A 31 kg pressure case, 180 mm across, slides into a plastic pipe on a seafloor lander. One ring at each end must centre it there and hold it lengthwise, so 50 rings are needed a year. The pipe's bore is nominally 208.5 mm but may be as small as 207.1 mm.

Measured outward from the cap's outer face, four M8 screws come in through the pipe at 94 mm, on the diagonals. The cap offers two M6 threads, opposite each other on an 81.5 mm radius, each midway between two of those screws' bearings. Its cable plugs reach out to a radius of 63 mm and must stay accessible. The case may be snatched at 2 g in any direction, and everything is flooded with seawater.

A 2 g snatch is 31 × 9.81 × 2 = 608 N. Sideways, each ring takes half of it, which a plastic ring carries easily. HDPE also keeps the case's coating from rubbing on anything hard.

The outside is 206 mm, 1.1 mm under the smallest pipe, with 3 mm chamfers at both ends so that it slides in. A 15 mm skirt with a 180.6 mm bore sits over the case. A 10 mm lip bears on the cap and has two 8.5 mm holes for shoulder screws; their shoulders seat on the metal, so the plastic isn't clamped and cannot creep loose. The lip's 146 mm opening leaves the plugs free.

Beyond the lip a 7 mm wall runs out to 107 mm, 13 mm past the pipe's screws. Four 10 mm holes there take threaded inserts, as M8 threads cut in 7 mm of HDPE would soon wear. The ring is turned from hollow bar and then drilled.

The model, in build123d:

```python
"""Logger retainer."""

import math
from collections import namedtuple
from build123d import *

Case = namedtuple("Case", "od bore length flange spigot root_r lead_in grip")
LOGGER = Case(180, 146, 636, 25, 28, 3, 8.5, 19.5)
DIAGONALS = (45, 135, 225, 315)
JACK_BEARINGS = (0, 180)  # two M6 holes in each flange: bolts run through them jack the cap off its O-rings
Sleeve = namedtuple("Sleeve", "od wall y start end case_x screw_span left_screws lanyards")
LOGGER_SLEEVE = Sleeve(219.1, 5.3, -175, -480, 480, 0, 874, DIAGONALS, (120,))
RING_WALL, RING_SKIRT, RING_LIP, RING_END, RING_LEAD_IN = 7, 15, 10, 13, 3
RING_PLAY, RING_SEAT_PLAY = 2.5, 0.6  # in the pipe, and on the cap
INSERT_D = 10
LIP_HOLE_D = 8.5
Z = Vector(0, 0, 1)
DOWN = (Align.CENTER, Align.CENTER, Align.MAX)


def at(point, z_dir=Z, x_dir=None):
    return Plane(origin=point, x_dir=x_dir, z_dir=z_dir).location


def polar(radius, bearing):
    return radius * math.cos(math.radians(bearing)), radius * math.sin(math.radians(bearing))


def through(points, d):
    with Locations(*points):
        Hole(d / 2)


def drilled(mouths, d, depth):
    with Locations(*mouths):
        Cylinder(d / 2, depth, align=DOWN, mode=Mode.SUBTRACT)


def turned(profile):
    """Revolves a closed (radius, z) profile about z."""
    with BuildSketch(Plane.XZ) as section:
        Polygon(*profile, align=None)
    revolve(section.sketch, Axis.Z)


def radial_mouths(d, z, bearings):
    return [at((*polar(d / 2, bearing), z), Vector(polar(1, bearing))) for bearing in bearings]


def retainer_sizes(case, sleeve):
    """Outside diameter, and the screws' height above the cap's outer face, on which the lip bears."""
    return sleeve.od - 2 * sleeve.wall - RING_PLAY, (sleeve.screw_span - case.length) / 2 - case.flange


def retainer_profiles(case, sleeve):
    """Outside and inside, each from the skirt to the mouth."""
    od, screw_z = retainer_sizes(case, sleeve)
    r, top, seat, lip = od / 2, screw_z + RING_END, (case.od + RING_SEAT_PLAY) / 2, case.bore / 2
    return ([(r - RING_LEAD_IN, -RING_SKIRT), (r, RING_LEAD_IN - RING_SKIRT), (r, top - RING_LEAD_IN), (r - RING_LEAD_IN, top)],
            [(seat + 1, -RING_SKIRT), (seat, 1 - RING_SKIRT), (seat, 0), (lip, 0), (lip, RING_LIP),
             (r - RING_WALL, RING_LIP), (r - RING_WALL, top - 1), (r - RING_WALL + 1, top)])


def insert_holes(case, sleeve, bearings=DIAGONALS):
    return radial_mouths(*retainer_sizes(case, sleeve), bearings)


def jack_points(case, roll=0):
    return [polar((case.od + case.bore) / 4, bearing + roll) for bearing in JACK_BEARINGS]


case = LOGGER
sleeve = LOGGER_SLEEVE
roll = 0

outside, inside = retainer_profiles(case, sleeve)
with BuildPart() as ring:
    turned(outside + inside[::-1])
    drilled(insert_holes(case, sleeve), INSERT_D, RING_WALL + 1)
    through(jack_points(case, roll), LIP_HOLE_D)

result = ring.part
```
